A drone's battery strap is built from a hook-and-loop tape and this outer layer, which also has to hold the strap's wire loop. The datum is the axis of the loop's bar, a 1.4 mm wire that must turn freely; the bar is straight for 11.8 mm, and at each end the wire bends away on a radius of 3.4 mm to its middle. The tape is 15 mm wide and 1.6 mm thick, starts 1.2 mm from that axis and ends in a half-round tip at 158.4 mm; the two layers are sewn together. A 110 g battery pulls on the strap with up to 18 N in a hard landing, and the strap is bent round the battery and opened by hand at every flight. 2,000 a year are wanted.

The layer has to bend every flight, hold stitches and carry 18 N. Leather 0.8 mm thick does this: where a stitch channel leaves 0.5 mm, the pull is 18 / (15 × 0.5) = 2.4 MPa. It is laser-cut to the tape's outline, with the same half-round tip.

At the loop end it is folded round the wire into an eye 1.6 mm inside, which leaves the 1.4 mm wire 0.1 mm all round where it is straight. The bar is straight for only 11.8 mm, though: at the edges of an eye of the full 15 mm the bending wire would run 0.4 mm into the leather, and the loop would not turn freely. Both edges are therefore notched 1.8 mm deep, from 2 mm behind the axis on the upper side, round the fold, to 2 mm behind it on the lower, so that the eye is 11.4 mm wide; even one side of the fold alone carries the pull at 18 / (11.4 × 0.8) = 2.0 MPa. The notches' inner corners are rounded to 0.5 mm against tearing. The fold continues 22.5 mm back under the tape, so the tape is held between two layers of leather.

A stitched box with a cross, from 4 to 12.6 mm behind the wire, goes through all three layers and closes the eye. From there one seam runs round the edge, 1.6 mm in. The stitches lie in channels 0.3 mm deep, cut by the same laser, which guide the sewing and keep the thread from rubbing.

The part in build123d (millimetres):

```python
"""Strap facing."""

import math
from build123d import *

STRAP_W, STRAP_L = 15, 160
STRAP_LAP = 1.5 * STRAP_W  # the facing goes round the loop's bar and back under the tape
TAPE_T, FACING_T = 1.6, 0.8  # hook-and-loop nap left off
EYE_R = TAPE_T / 2
EYE_OUT = EYE_R + FACING_T
EYE_W = 11.4  # within the straight of the loop's bar, which is 11.8 long
NOTCH_END, NOTCH_R = 2, 0.5  # the notches beside the eye end this far behind the bar, with round corners against tearing
STRAP_END = STRAP_L - EYE_OUT
SEAM_INSET, SEAM_W, SEAM_DEPTH = 1.6, 0.15, 0.3
STITCH_BOX = (4, 12.6)  # the box and cross are sewn through facing, tape and lap; the edge seam runs on past the lap's end through facing and tape


def tongue(start, inset=0):
    """The strap's outline from start to its round tip."""
    r, centre = STRAP_W / 2 - inset, STRAP_END - STRAP_W / 2
    with BuildSketch() as face:
        with BuildLine():
            Polyline((centre, r), (start, r), (start, -r), (centre, -r))
            ThreePointArc((centre, -r), (centre + r, 0), (centre, r))
        make_face()
    return face.sketch


def stitches():
    """The lines of the stitching: the edge seam, which begins as the box's first side, the box's far side and its cross."""
    (near, far), half = STITCH_BOX, STRAP_W / 2 - SEAM_INSET
    return tongue(near, SEAM_INSET).wire(), [((near, -half), (far, half)), ((far, half), (far, -half)), ((far, -half), (near, half))]


with BuildPart() as facing:
    with BuildSketch(Plane.XY.offset(EYE_R)):
        add(tongue(0))
    extrude(amount=FACING_T)
    # the end, folded round the loop's bar and under the tape
    with BuildSketch(Plane.XZ):
        Circle(EYE_OUT)
        Circle(EYE_R, mode=Mode.SUBTRACT)
        Rectangle(STRAP_W, STRAP_W, align=(Align.MIN, Align.CENTER), mode=Mode.SUBTRACT)
        with Locations((0, -EYE_R)):
            Rectangle(STRAP_LAP, FACING_T, align=(Align.MIN, Align.MAX))
    extrude(amount=STRAP_W / 2, both=True)
    # notches in both edges, clear of the loop's bends
    with BuildSketch():
        with Locations((NOTCH_END, -STRAP_W / 2), (NOTCH_END, STRAP_W / 2)):
            RectangleRounded(STRAP_W, STRAP_W - EYE_W, NOTCH_R, align=(Align.MAX, Align.CENTER))
    extrude(amount=STRAP_W, both=True, mode=Mode.SUBTRACT)
    # channels in which the stitching lies
    with BuildSketch(Plane.XY.offset(EYE_OUT)):
        add(tongue(STITCH_BOX[0] - SEAM_W / 2, SEAM_INSET - SEAM_W / 2))
        add(tongue(STITCH_BOX[0] + SEAM_W / 2, SEAM_INSET + SEAM_W / 2), mode=Mode.SUBTRACT)
        for a, b in stitches()[1]:
            with Locations(Location(a, math.degrees(math.atan2(b[1] - a[1], b[0] - a[0])))):
                Rectangle(math.dist(a, b), SEAM_W, align=(Align.MIN, Align.CENTER))
    extrude(amount=-SEAM_DEPTH, mode=Mode.SUBTRACT)

result = facing.part
```
